- Job: lock a drone arm's fold joint straight. Turned by hand, it pulls the two halves' faces together; undone, it slides away outboard.
- Datum: the joint's face, x = 0, with x outboard along the arm.
- Inner half: 48 mm barrel with a right-hand Tr 52 x 3 outside thread, four turns from x = -35. An O-ring of 2 mm cord lies in a 49.4 mm groove at x = -38. A 53 mm stop ring has its outboard face at x = -41.
- Outer half: 48 mm barrel to x = 23, then a 45° cone down to a 45 mm collar, then a 40 mm tube.
- Load: 150 N across the arm, 322 mm outboard of the joint.
- Room: a hose passes 33 mm below the axis.
- Wet gloves, dust, pesticide.
- 4,000 a year.

A hand-turned nut that runs on metal should not seize or need grease, so I use glass-filled nylon, PA6-GF30. It is injection moulded and its thread is then cut on the lathe, which avoids an unscrewing core.

The sleeve runs from x = -40.5 to 28 and is 58 mm across, 4 mm clear of the hose. Its thread overlaps the metal one by 1.2 mm a side. At the far end a 45° cone bears on the outer half's shoulder, centring the sleeve as it pulls. The 45.4 mm lip passes the collar and the tube.

The mouth is 52.5 mm, which squeezes the O-ring by about a fifth. That seals the thread's inboard end and resists loosening.

The thinnest loaded wall, 1.8 mm, lies between the thread's relief and the flutes. If the sleeve took all the bending there, 51 N m over 4,200 mm³ would make 12 MPa. Thirty-six shallow flutes give wet gloves a grip. They run on to x = 21, where the outside drops below their floor. Stopped at x = 16, they would end in a step 0.15 mm deep, which would catch the mould half that draws off outboard.

The model, in CadQuery:

```python
"""Lock sleeve. Its lip bears on the outer half's shoulder, and its thread draws the two ring faces together."""

import math
import cadquery as cq

CORE_DRAFT = 0.6
BARREL_D = 48
LOCK_THREAD, LOCK_PITCH, LOCK_DEPTH, LOCK_FLANK, LOCK_FROM, LOCK_TURNS = 52, 3, 1.75, 15, -35, 4  # Tr 52 x 3
LOCK_TO = LOCK_FROM + (LOCK_TURNS + 1) * LOCK_PITCH
LOCK_GROOVE = 1.2
LOCK_PLAY = 0.2
LOCK_RELIEF = 3
SHOULDER_X = 23
OUTER_COLLAR_D = 45
SLEEVE_FROM, SLEEVE_TO, SLEEVE_D, SLEEVE_FLUTES = -40.5, 28, 58, 36


def slope(degrees):
    return math.tan(math.radians(degrees))


def turned(*profile):
    """A solid of revolution from (x, radius) corners about X."""
    return cq.Workplane("XZ").polyline(profile).close().revolve(360, (0, 0, 0), (1, 0, 0))


def helix(root, crest, width, flank, pitch):
    """One turn of a right-hand thread about Z, rising from +x at z = 0: a trapezoid that is so wide at its crest, and reaches a little behind its root."""
    back = root + math.copysign(0.5, root - crest)
    half = width / 2 + abs(crest - back) * slope(flank)
    path = cq.Workplane(obj=cq.Wire.makeHelix(pitch, pitch, crest))
    return (
        cq.Workplane("XZ")
        .polyline([(back, -half), (crest, -width / 2), (crest, width / 2), (back, half)])
        .close()
        .sweep(path, isFrenet=True)
    )


LOCK_START = LOCK_FROM + 1.5  # where the metal thread's ridge begins
SLEEVE_PARTING = -35
SLEEVE_BORE, SLEEVE_ROOT = LOCK_THREAD / 2 - LOCK_DEPTH + 0.55, LOCK_THREAD / 2 + LOCK_PLAY


def sleeve_room(past=0):
    """Its lip has the shoulder's cone, which centres it and leads it onto the collar."""
    lip, mouth, far = OUTER_COLLAR_D / 2 + 0.2, SLEEVE_ROOT + 0.05, SLEEVE_BORE - (SHOULDER_X - LOCK_FROM) * slope(CORE_DRAFT)
    cone = [(SHOULDER_X + BARREL_D / 2 - r, r) for r in (far, lip + 0.06)]
    return turned(
        (SLEEVE_FROM - past, 0), (SLEEVE_FROM - past, mouth + 0.5), (SLEEVE_FROM, mouth + 0.5),
        (SLEEVE_FROM + 0.8, mouth + 0.05), (LOCK_FROM, mouth), (LOCK_FROM + 0.7, SLEEVE_BORE),
        *cone, (SLEEVE_TO, lip), (SLEEVE_TO, 0),
    )


def lock_sleeve_moulding():
    r = SLEEVE_D / 2
    body = turned(
        (SLEEVE_FROM, 0), (SLEEVE_FROM, r - 0.9), (SLEEVE_PARTING - 1, r - 0.7), (SLEEVE_PARTING, r),
        (14, r - 0.9), (15, r - 1.5), (20, r - 1.6), (21, r - 2.4), (SLEEVE_TO - 2, r - 2.6),
        (SLEEVE_TO, r - 4.4), (SLEEVE_TO, 0),
    )
    flute = (
        turned((-31, 0), (-30, 1.2), (21, 1.75), (21, 0))  # it runs out where the outside drops, so that no step catches the mould
        .rotate((0, 0, 0), (0, 1, 0), 0.6)
        .translate((0, 0, r + 0.2))
    )
    flutes = cq.Workplane().newObject(
        [flute.rotate((0, 0, 0), (1, 0, 0), 360 * k / SLEEVE_FLUTES).val() for k in range(SLEEVE_FLUTES)]
    )
    return body.cut(flutes).cut(sleeve_room(1))


relief = cq.Workplane("YZ", origin=(LOCK_TO, 0, 0)).circle(SLEEVE_ROOT + 0.05).extrude(LOCK_RELIEF)
part = lock_sleeve_moulding().cut(relief)

turn = helix(SLEEVE_BORE, SLEEVE_ROOT, LOCK_GROOVE, LOCK_FLANK, LOCK_PITCH).rotate((0, 0, 0), (0, 1, 0), 90)
for k in range(LOCK_TURNS + 2):
    part = part.cut(turn.translate((LOCK_START + (k - 1) * LOCK_PITCH, 0, 0)))

result = part
```
